We need a short shaft for the robot's wrist. It takes the turn of a mitre gear in oil and passes it to a belt pulley in a dry room.

Positions run outward from the forearm's centre line. The mitre gear, with its shim, fills 14 to 32 mm, and a spacer follows to 42. Ball bearings 12 × 28 × 8 mm lie at 42 to 50 and 97 to 105. The first fixes the shaft endways, and the second floats on a spring washer. A lip seal for a 16 mm track sits at 52 to 59. A spacer runs from 105 to 122, and the pulley from 122 to 136. Gear and pulley have 12 mm bores with 4 mm keyways. The way round the shaft is 20 mm wide.

The shaft carries 4 N m at up to 4,500 rpm, and the belt pulls sideways with up to 300 N. 800 will be built each year.

Both ends are 12 mm for bearings, gear and pulley, and the middle is thicker. The step at 50 mm is the shoulder for the fixed bearing, and the one at 97 mm meets the floating bearing. The middle is 18 mm, which fits the 20 mm way.

The belt sets the stress. It pulls 28 mm outside the outer bearing's middle: 300 × 28 = 8,400 N mm, or about 50 MPa in 12 mm. C45 carries that easily.

The seal runs on a 15.92 mm step, induction hardened and ground. A 20° cone leads up to it, so the lip isn't cut as the shaft goes in.

Keyseats 2.5 mm deep lie under gear and pulley. A circlip groove just outside the pulley keeps it on, and the shaft ends 2.5 mm beyond the pulley.

It is turned from 18 mm bar, each end close to the collet, so the largest step needs no turning. Seats and track are ground last.

CAD program (FreeCAD, mm):

```python
"""A6 cross shaft. z runs outward from its gear end, which lies 14 mm from the forearm's centre line."""

import math
import FreeCAD as App
import Part
from FreeCAD import Vector

LEAD = 0.5  # lead-in chamfer of seats, spigots and shaft ends
SNUG = 0.01
RAMP, RAMP_ANGLE = {16: 0.9}, 20  # the cone that leads a lip onto a track of that diameter, a side
SHAFT = 12
JOURNAL = SHAFT + SNUG
TRACK = 15.92
KEY_LONG, KEYSEAT = 12, {4: 2.5}  # DIN 6885 A: depth in the shaft
CIRCLIP_GROOVE = (11.5, 1.1)
CIRCLIP_END = 2.5
CROSS_WAIST = [(TRACK, 12), (18, 31), (16, 4)]
A6_CROSS_SHAFT = [(JOURNAL, 36), *CROSS_WAIST, (JOURNAL, 39 + CIRCLIP_END)]  # steps (diameter, length)
TRACKS = (1,)  # the steps that a lip seal runs on
GROOVES = (122,)  # where each circlip's begins
KEYS = {"A6 cross shaft": (4, (9, 115))}  # width, middles along the shaft


def flank(steps, tracks=()):
    """The (radius, z) corners of an outside, with a lead-in on every edge that stands out."""
    points, z = [], 0
    for k, (d, long) in enumerate(steps):
        before = k == 0 or d - steps[k - 1][0] > 3 * LEAD
        after = k == len(steps) - 1 or d - steps[k + 1][0] > 3 * LEAD
        rise, run = LEAD, LEAD
        if k in tracks:
            ramp = RAMP[round(d)]
            rise = ramp + (d - round(d)) / 2
            run = round(ramp / math.tan(math.radians(RAMP_ANGLE)), 1)
        points += [(d / 2 - rise, z), (d / 2, z + run)] if before else [(d / 2, z)]
        z += long
        points += [(d / 2, z - run), (d / 2 - rise, z)] if after else [(d / 2, z)]
    return points


def keyway(width, z):
    """A round-ended key seat on the +x side of the shaft, with its middle at z."""
    x = SHAFT / 2 - KEYSEAT[width]
    r = width / 2
    half = KEY_LONG / 2 - r
    a, b = Vector(x, r, z - half), Vector(x, r, z + half)
    c, d = Vector(x, -r, z + half), Vector(x, -r, z - half)
    wire = Part.Wire([
        Part.LineSegment(a, b).toShape(),
        Part.Arc(b, Vector(x, 0, z + half + r), c).toShape(),
        Part.LineSegment(c, d).toShape(),
        Part.Arc(d, Vector(x, 0, z - half - r), a).toShape(),
    ])
    return Part.Face(wire).extrude(Vector(width, 0, 0))


length = sum(long for _, long in A6_CROSS_SHAFT)
section = flank(A6_CROSS_SHAFT, TRACKS) + [(0, length), (0, 0)]
points = [Vector(-r, 0, z) for r, z in section]
profile = Part.Face(Part.makePolygon(points + points[:1]))
part = profile.revolve(Vector(0, 0, 0), Vector(0, 0, 1), 360)

for z in GROOVES:
    d, width = CIRCLIP_GROOVE
    ring = Part.makeCylinder(d / 2 + 2, width, Vector(0, 0, z))
    ring = ring.cut(Part.makeCylinder(d / 2, width, Vector(0, 0, z)))
    part = part.cut(ring)

key_width, key_middles = KEYS["A6 cross shaft"]
for z in key_middles:
    part = part.cut(keyway(key_width, z))

result = part
Part.show(result)
```
